- Lower half of a toy quadcopter's X-shaped body, arms on the diagonals; 200,000 a year. Indoors, falls from 1.5 m.
- Datum: upright axis; z from the ground.
- Motors: four, 7 × 16 mm, shafts down, front faces at z 14, radius 32.2; 2.5 mN m stalled; they need air.
- Upper shell: meets at z 26, 35.6 mm across the sides.
- Cage: 4.8 mm tongues on z 26, radius 40, under 1.4 mm thread-forming screws reaching z 22.2. Recesses 3 × 0.5 mm at 45, 135 and 315 degrees.
- Cell: 27 × 20 × 6.5 mm, base z 16.9, centre y 0.7.
- Board: underside z 25.5; 1.4 mm holes at x ±14.8, y ±4.9.
- Sensor tubes, 5.2 mm: at 135 and 315 degrees, axis z 25, to be held somewhere between radius 48.3 and 51; one upright on the axis, held at z 9.5 to 12.3. Beyond the held length each has a 6 mm collar.
- Leads: two of 0.4 mm pass the motors at 45, 135 and 315 degrees; the upright tube's end in a 4.6 × 1.4 mm plug, which goes up through the floor.
- Receivers look down at y -12.4, and sideways from the arms at 45 and 225 degrees at radius 21.

Everything in the body hangs on this piece, so it is a moulded tub with 0.8 mm sides and a 0.9 mm floor, which thins to 0.7 mm where it rises under the arms. PP keeps it light and lets it give in a fall.

Each motor drops into a pod from above, down to a lip. Four ribs stand 6.83 mm apart at the lip and open to 7.0 mm, so the can goes in easily and ends tight. The stalled torque asks for 2.5 / 3.5 = 0.7 N at its skin. Two slots in each pod let air in and the wall spring.

Outriggers 7 mm wide run on past the motors to radius 51. They carry the screw bosses and open cradles for the side tubes. Spigots on three bosses clock the cage. The upright tube has a well under the floor.

Two rails lift the cell 0.7 mm off the floor, between stops. Pins of 1.2 mm locate the board. Notches and an open bulge clear the receivers' view. One slide in the mould forms the front vents; everything else draws up or down.

CAD program (build123d, mm):

```python
"""Lower shell."""

import functools
import math
from build123d import *

ARMS = (45, 135, 225, 315)
SENSOR_ARMS = (135, 315)
LAMP_ARM = 45
RECEIVER_ARMS = tuple((arm + 90) % 360 for arm in SENSOR_ARMS)  # each looks along the beam of the next arm clockwise
SPIGOT_ARMS = (LAMP_ARM, *SENSOR_ARMS)  # the fourth boss is flat, so the cage fits one way only
ROTOR_PITCH = 45.5
MOTOR_R = ROTOR_PITCH / math.sqrt(2)
SCREW_R = 40
SEAM_Z = 26  # where the two shells meet
WALL = 0.9
DRAFT = 0.8
SHUT = 3.1  # the lean of a window's edge where the mould's halves shut on each other
SPIGOT_D = 2.8
SPIGOT_H = 0.5
WAIST = ((0, 17.8, 0), (8, 18.2, 6), (15, 20.4, 30), (19.2, 23.8, 48))  # half a side: x, y, heading
TUB_Z, TUB_T, FLOOR_T = 15.3, 0.8, 0.9
TUB = ((TUB_Z, 1.9), (17.5, 0.4), (SEAM_Z, 0))
TUB_ROOM = ((TUB_Z + FLOOR_T, 2.25), (17.75, 1.2), (SEAM_Z + 1, 0.77))
KEEL_R, KEEL_SLOPE = 19.5, 28  # the arms' undersides rise from here
CAP_D = 10
POD_D, POD_Z, POD_SLOT_W, POD_SLOT_Z, POD_LIP_D, POD_RIB = 9.1, 13, 1.6, 23.3, 4.6, 0.8
GUTTER_D, GUTTER_Z, GUTTER_GATE_W, POD_COLLAR_Z = 8.5, 24.3, 4.4, 23.5  # takes the leads round a motor, just below the seam
RIGGER_W, RIGGER_Z, RIGGER_END = 7, 21.5, 51
BULGE_D, BULGE_Y, BULGE_Z, EYE_HOLE_D = 8, -13.6, 12.5, 5.4
VENTS = ((0, 1.9, 19, 22.3), (4.3, 1.9, 18.3, 22.3), (13.7, 1.3, 20.3, 23), (16.2, 1.2, 21, 23))  # in the front, left and right: x, width, sill, top
SIGHT_X, SIGHT_W, SIGHT_Z = 20.4, 7.4, 22.2  # the notch that a side receiver looks through
WELL_D, WELL_Z, PLUG_WAY_W = 6.7, 9.5, 1.8
GATE_X, GATE_RIB = 3.9, (1.6, 1.3)  # a rib down the well takes the gate, clear of the tube's collar
BOSS_D = 3.2
PILOT_D = 1.1
PIN_X = 14.8
PIN_Y = 4.9
PIN_D = 1.2
PIN_L = 2
PIN_RIB_W = 1.6
TIGHT = 0.05
LEAD_IN = 0.3
GRIP_L = 2.6
CAN_D = 7
CAN_Z = 14
CRUSH_RIB_D, CRUSH_RIB_DRAFT = 2, 0.5
CAN_SEAT_D = 6.83
TUBE_Z = 25
TUBE_SEAT_D = 5.2
TUBE_SEAT_L = 2.75
CELL, CELL_Y, CELL_Z, CELL_PLAY = (25, 20, 6.5), 0.7, 16.9, 0.3  # 652025 pouch
CELL_END = (2, 18, 4.5)  # its protection circuit, taped to the end with the tabs
PACK_L = CELL[0] + CELL_END[0]
BOARD_T = 0.8
BOARD_Z = 25.5
BOARD_TOP = BOARD_Z + BOARD_T
PINS = [(x * PIN_X, y * PIN_Y) for x in (1, -1) for y in (1, -1)]


def tan(degrees):
    return math.tan(math.radians(degrees))


def polar(radius, azimuth, z=0.0):
    return Vector(radius * math.cos(math.radians(azimuth)), radius * math.sin(math.radians(azimuth)), z)


def turned(points, sweep=360, middle=0):
    """The outline of (radius, height) points, turned about z through sweep degrees centred on middle."""
    with BuildPart() as solid:
        with BuildSketch(Plane.XZ.rotated((0, 0, middle - sweep / 2))):
            Polygon(*points, align=None)
        revolve(axis=Axis.Z, revolution_arc=sweep)
    return solid.part


def peg(d, z0, z1, draft=DRAFT):
    """A round of diameter d at z0 that narrows towards z1."""
    return turned([(0, z0), (d / 2, z0), (d / 2 - abs(z1 - z0) * tan(draft), z1), (0, z1)])


def pad(x, y, length, width, z0, z1, draft=DRAFT):
    """A block centred on x, y, of its full size at z0, that narrows towards z1."""
    less = 2 * abs(z1 - z0) * tan(draft)
    with BuildPart() as solid:
        for z, shrink in ((z0, 0), (z1, less)):
            with BuildSketch(Plane.XY.offset(z)), Locations((x, y)):
                Rectangle(length - shrink, width - shrink)
        loft(ruled=True)
    return solid.part


def cradle(x0, x1, d, way):
    """The room of a round of diameter d that lies along x at the sensors' height, open upward (1) or downward (-1)."""
    mouth = d / 2 + 5 * tan(SHUT)
    with BuildPart() as room:
        with BuildSketch(Plane.YZ.offset(x0)):
            with BuildLine():
                ThreePointArc((-d / 2, TUBE_Z), (0, TUBE_Z - way * d / 2), (d / 2, TUBE_Z))
                Polyline((d / 2, TUBE_Z), (mouth, TUBE_Z + way * 5), (-mouth, TUBE_Z + way * 5), (-d / 2, TUBE_Z))
            make_face()
        extrude(amount=x1 - x0)
    return room.part


def blind_hole(d, mouth_z, floor_z):
    """A cored hole: a lead-in, a parallel seat, and draft from there to its floor."""
    way, depth = math.copysign(1, floor_z - mouth_z), abs(floor_z - mouth_z)
    seat = min(LEAD_IN + GRIP_L, depth - 0.1)
    return turned([(0, mouth_z), (d / 2 + LEAD_IN / 2, mouth_z), (d / 2, mouth_z + way * LEAD_IN), (d / 2, mouth_z + way * seat), (d / 2 - (depth - seat) * tan(DRAFT), floor_z), (0, floor_z)])


def pin(d, root_z, tip_z, point=0.12):
    """A locating pin whose tip narrows by point a side, as a lead-in."""
    way = math.copysign(1, tip_z - root_z)
    return turned([(0, root_z), (d / 2, root_z), (d / 2, tip_z - way * 2.5 * point), (d / 2 - point, tip_z), (0, tip_z)])


def star(z, side, heading):
    """A four-armed outline at height z, from half of the side that faces +y."""
    points = [Vector(-x, y, z) for x, y in side[:0:-1]] + [Vector(x, y, z) for x, y in side]
    edge = Edge.make_spline(points, [polar(1, -heading), polar(1, heading)])
    tip = Edge.make_line(points[-1], (points[-1].Y, points[-1].X, z))
    return Face(Wire([e.rotate(Axis.Z, -90 * k) for k in range(4) for e in (edge, tip)]))


def waist(z, inset):
    side = [(x + inset * math.sin(math.radians(a)), y - inset * math.cos(math.radians(a))) for x, y, a in WAIST]
    return star(z, side, WAIST[-1][2])


def between(outer, inner, share):
    return [[a + (b - a) * share for a, b in zip(*pair)] for pair in zip(outer, inner)]


def pillar(x, y, width, z0, z1):
    """A D-shaped pillar for a board pin, run into the side wall; it narrows towards z1."""
    with BuildPart() as solid:
        with BuildSketch(Plane.XY.offset(z1)), Locations((x + math.copysign(2, x), y)):
            SlotCenterToCenter(4, width)
        extrude(amount=z0 - z1, taper=-0.6)
    return solid.part


@functools.cache
def tub_form(depth):
    """The lower shell's X and its front bulge as a solid: depth 0 is its skin, 1 the room inside."""
    z, keel = TUB_Z + depth * FLOOR_T, KEEL_R + depth * 0.2
    with BuildPart() as form:
        loft([waist(*row) for row in between(TUB, TUB_ROOM, depth)], ruled=True)
        add(turned([(0, z - 1), (keel - 1 / tan(KEEL_SLOPE), z - 1), (keel + 20, z + 20 * tan(KEEL_SLOPE)), (keel + 20, SEAM_Z + 5), (0, SEAM_Z + 5)]), mode=Mode.INTERSECT)
        with Locations((0, BULGE_Y)):
            add(peg(BULGE_D - 2 * depth * TUB_T, SEAM_Z + depth, z, 0.6))
    return form.part


def rigger_form(depth):
    """An outrigger along +x as a solid: depth 0 is its skin, 1 the channel inside."""
    t = depth * TUB_T
    return pad((MOTOR_R + RIGGER_END - t) / 2, 0, RIGGER_END - t - MOTOR_R, RIGGER_W - 2 * t, SEAM_Z + depth, RIGGER_Z + depth * FLOOR_T)


def tube_cradle():
    return cradle(RIGGER_END - 2, RIGGER_END + 1, TUBE_SEAT_D - TIGHT, 1)


def pod_slots():
    """Two slots that cool the can and let the pod spring; they widen downward."""
    with BuildPart() as slots:
        with PolarLocations(0, 2, 90):
            add(pad(CAN_D / 2 + 1, 0, 3, POD_SLOT_W + 0.7, POD_Z - 1, POD_SLOT_Z, SHUT))
    return slots.part


def vents():
    with BuildPart() as windows:
        with BuildSketch(Plane.XZ.offset(-BULGE_Y + 2)):
            for x, width, sill, top in VENTS:
                with Locations([(at, (sill + top) / 2) for at in sorted({x, -x})]):
                    RectangleRounded(width, top - sill, 0.3)
        extrude(amount=7, taper=-0.6)
    return windows.part


def sight_notch():
    """In the clockwise flank of the arm along +x."""
    return pad(SIGHT_X, -6, SIGHT_W, 7.6, SEAM_Z + 0.5, SIGHT_Z, 3)


def gutter(more=0.0):
    """The leads' way round a can, with a gate to the arm and one to the outrigger."""
    with BuildPart() as way:
        add(peg(GUTTER_D + more, SEAM_Z + 0.5, GUTTER_Z - more / 2))
        add(pad(0, 0, CAP_D + 0.5, GUTTER_GATE_W + more, SEAM_Z + 0.5, GUTTER_Z - more / 2))
    return way.part


def hood_room():
    """The open underside of the bulge, which shades the downward receiver."""
    return peg(BULGE_D - 2 * TUB_T - 0.2, BULGE_Z - 1, TUB_Z).moved(Pos(0, BULGE_Y))


def well_bore():
    """A tapered seat that takes the downward sensor tube; a slot through its shoulder passes the emitter's plug."""
    seat, step_z, floor_z = (TUBE_SEAT_D - TIGHT) / 2, WELL_Z + TUBE_SEAT_L, TUB_Z + FLOOR_T
    taper = TUBE_SEAT_L / 2 * tan(DRAFT)
    with BuildPart() as bore:
        add(peg(2 * (seat - taper), step_z, floor_z))
        add(pad(0, 0, PLUG_WAY_W, WELL_D, step_z, floor_z), mode=Mode.INTERSECT)
        add(turned([(0, WELL_Z), (seat + 0.2, WELL_Z), (seat + taper, WELL_Z + LEAD_IN), (seat - taper, step_z), (seat - 0.22, step_z), (seat - 0.3, floor_z), (0, floor_z)]))
    return bore.part


def can_bore():
    """A drafted bore with a lip at the bottom and four crush ribs that grip the can."""
    r = CAN_D / 2 + 0.06
    with BuildPart() as bore:
        add(turned([(0, POD_Z), (POD_LIP_D / 2, POD_Z), (POD_LIP_D / 2 + 0.1, CAN_Z), (r, CAN_Z), (r + 0.17, GUTTER_Z - 0.4), (r + 0.3, GUTTER_Z), (0, GUTTER_Z)]))
        with PolarLocations((CAN_SEAT_D + CRUSH_RIB_D) / 2, 4, 45):
            add(peg(CRUSH_RIB_D, CAN_Z, GUTTER_Z - 0.6, CRUSH_RIB_DRAFT), mode=Mode.SUBTRACT)
    return bore.part


@functools.cache
def make_lower_shell():
    floor_z = TUB_Z + FLOOR_T
    with BuildPart() as pod:
        add(peg(POD_D, SEAM_Z, POD_Z))
        with GridLocations(POD_SLOT_W + POD_RIB + 0.4, POD_D - 1, 2, 2):
            add(pad(0, 0, POD_RIB + 0.2, 1.6, SEAM_Z, CAN_Z, 0.6))

    with BuildPart() as shell:
        add(tub_form(0))
        with Locations((0, BULGE_Y)):
            add(peg(BULGE_D - 2 * (SEAM_Z - TUB_Z) * tan(0.6), TUB_Z, BULGE_Z, 0.6))
        add(peg(WELL_D + 0.1, TUB_Z, WELL_Z))
        add(pad(GATE_X, 0, *GATE_RIB, TUB_Z, WELL_Z))
        with PolarLocations(MOTOR_R, 4, 45):
            add(turned([(0, POD_COLLAR_Z - 1), (POD_D / 2 - 0.3, POD_COLLAR_Z - 1), (CAP_D / 2 - 0.04, POD_COLLAR_Z), (CAP_D / 2, SEAM_Z), (0, SEAM_Z)]))
        add(tub_form(1), mode=Mode.SUBTRACT)
        with PolarLocations(0, 4, 45):
            add(rigger_form(0))
            add(rigger_form(1), mode=Mode.SUBTRACT)
            add(tube_cradle(), mode=Mode.SUBTRACT)
        # inside the arms and outriggers the pods are drafted for the core
        with BuildPart():
            with PolarLocations(MOTOR_R, 4, 45):
                add(peg(POD_D + 0.3, TUB_Z + 3, SEAM_Z))
            add(tub_form(0.5).fuse(*[rigger_form(0.5).rotate(Axis.Z, arm) for arm in ARMS]), mode=Mode.INTERSECT)
        with PolarLocations(MOTOR_R, 4, 45):
            add(pod.part)
            add(can_bore(), mode=Mode.SUBTRACT)
            add(pod_slots(), mode=Mode.SUBTRACT)
            add(gutter(), mode=Mode.SUBTRACT)
        for arm in ARMS:
            top = SEAM_Z + SPIGOT_H * (arm in SPIGOT_ARMS)
            with Locations(polar(SCREW_R, arm)):
                add(peg(BOSS_D, SEAM_Z, RIGGER_Z + TUB_T / 2, -1.5))
                if arm in SPIGOT_ARMS:
                    add(pin(SPIGOT_D, SEAM_Z, top, 0.15))
                add(blind_hole(PILOT_D, top, RIGGER_Z - 0.1), mode=Mode.SUBTRACT)
        for arm in RECEIVER_ARMS:
            add(sight_notch().rotate(Axis.Z, arm), mode=Mode.SUBTRACT)
        # pillars and pins for the board, and the rails and stops of the cell's pocket
        with BuildPart():
            for x, y in PINS:
                add(pillar(x, y, PIN_RIB_W, TUB_Z, BOARD_Z))
            add(tub_form(0.5), mode=Mode.INTERSECT)
        with Locations(PINS):
            add(pin(PIN_D, BOARD_Z, BOARD_TOP + PIN_L))
        for way in (1, -1):
            add(pad(0, CELL_Y + way * 6.5, CELL[0] - 2, 1.2, floor_z - 0.2, CELL_Z))
            for side in (1, -1):
                add(pad(side * 7, CELL_Y + way * (CELL[1] / 2 + CELL_PLAY + WALL / 2), 4, WALL, floor_z - 0.2, CELL_Z + 2))
                add(pad(side * (PACK_L / 2 + CELL_PLAY + WALL / 2), way * (PIN_Y + 0.6), WALL, 5, floor_z - 0.2, CELL_Z + 4.5))
        add(well_bore(), mode=Mode.SUBTRACT)
        add(hood_room(), mode=Mode.SUBTRACT)
        with Locations((0, BULGE_Y)):
            add(blind_hole(EYE_HOLE_D, floor_z + 0.01, TUB_Z - 0.1), mode=Mode.SUBTRACT)
        add(vents(), mode=Mode.SUBTRACT)
    return shell.part


result = make_lower_shell()
```
